Three separate teeth rake the grain behind a small robot. The part wanted here joins them into one blade and passes their load to two posts.

Heights are from the floor with the blade lowered; x is from the centre line.

- The teeth lie against its rear face. Their M5 studs are at x ±45, ±232 and ±294, at heights of 120 and 192 mm. One more M5 screw sits at x 0, height 148.
- The teeth's top flanges reach forward over it. Their inside bend begins at 206 mm.
- Slide blocks, 24 mm wide, bear on its front face at x ±232, from 112.5 to 199.5 mm.
- The posts stand at x ±232, their nearest surface 22.5 mm ahead of this part's rear face, and extend below the blocks.
- The outer teeth end at x ±323.
- A caught middle tooth loads it with 140 N, 7 mm above the floor, forward or back.
- It must ride above a 40 mm grain layer. Twenty a year.

Between the posts this is a 464 mm beam, loaded at mid-span by the caught tooth: 140 N × 464 / 4 = 16 N m. A flat 2 mm sheet 97 mm high would reach about 250 MPa by itself, above the 193 MPa yield of 5052 aluminium. Folding the lower edge forward by 18 mm brings that to about 86 MPa, twist not counted. The fold also backs the middle tooth where a snag in reverse presses it.

- The fold's underside is at 108 mm, well above the grain. Its inside radius ends at 112 mm, so the slide blocks sit flat.
- The 18 mm flange clears the posts by 4.5 mm.
- The top edge stops at 205 mm, 1 mm below the bends of the teeth.
- The width is 610 mm, which leaves 11 mm from the outermost hole centres to the edge.

All thirteen holes are 5.5 mm, giving the M5 studs room to line up. The piece is laser-cut, folded once and powder coated.

The model, in build123d:

```python
"""Blade web. y = 0 is the rear face and z = 0 the lower edge, whose fold backs the middle tooth against a snag."""

from build123d import *

SIDES = (1, -1)  # right, left
UP = Vector(0, 0, 1)
CLEAR = {3: 3.4, 4: 4.5, 5: 5.5, 6: 6.6, 8: 9}
POST_X = 232
BLADE_W = 646
BLADE_T = 2
WEB_BOTTOM, WEB_TOP = 108, 205
WEB_L, WEB_FLANGE = 610, 18
END_TOOTH_W = 120
END_TOOTH_X, TOOTH_SCREW_Z = (BLADE_W - END_TOOTH_W) / 2, 148
STUD_ZS = (120, 192)
MID_STUD_X = 45
STUD_XS = (POST_X, 2 * END_TOOTH_X - POST_X)
BLOCK_STUDS, END_STUDS, CENTRE_STUDS = ([(s * x, z) for s in SIDES for z in STUD_ZS] for x in (*STUD_XS, MID_STUD_X))
BLADE_STUDS = BLOCK_STUDS + END_STUDS + CENTRE_STUDS


def folded(points, t):
    """Section of a folded sheet. One face runs through the points, the metal lies to its left, and the inside radius is t."""
    near = [Vector(p) for p in points]
    lefts = [UP.cross(b - a).normalized() for a, b in zip(near, near[1:])]
    mitres = [lefts[0], *((a + b) / (1 + a.dot(b)) for a, b in zip(lefts, lefts[1:])), lefts[-1]]
    far = [p + mitre * t for p, mitre in zip(near, mitres)]
    with BuildSketch() as section:
        Polygon(*near, *reversed(far), align=None)
        for k in range(1, len(near) - 1):
            inner, outer = (far[k], near[k]) if lefts[k - 1].cross(lefts[k]).Z > 0 else (near[k], far[k])
            fillet(section.vertices().sort_by_distance(inner)[0], t)
            fillet(section.vertices().sort_by_distance(outer)[0], 2 * t)
    return section.sketch


def holes(points, d, plane=Plane.XY):
    """Circles on a plane, to be extruded as holes."""
    with BuildSketch(plane) as pattern:
        with Locations(*points):
            Circle(d / 2)
    return pattern.sketch


CUT = dict(both=True, mode=Mode.SUBTRACT)

with BuildPart() as web:
    with BuildSketch(Plane.YZ):
        add(folded([(0, WEB_TOP - WEB_BOTTOM), (0, 0), (WEB_FLANGE, 0)], BLADE_T))
    extrude(amount=WEB_L / 2, both=True)
    extrude(holes([(x, z - WEB_BOTTOM) for x, z in (*BLADE_STUDS, (0, TOOTH_SCREW_Z))], CLEAR[5], Plane.XZ), 2 * BLADE_T, **CUT)

result = web.part
```
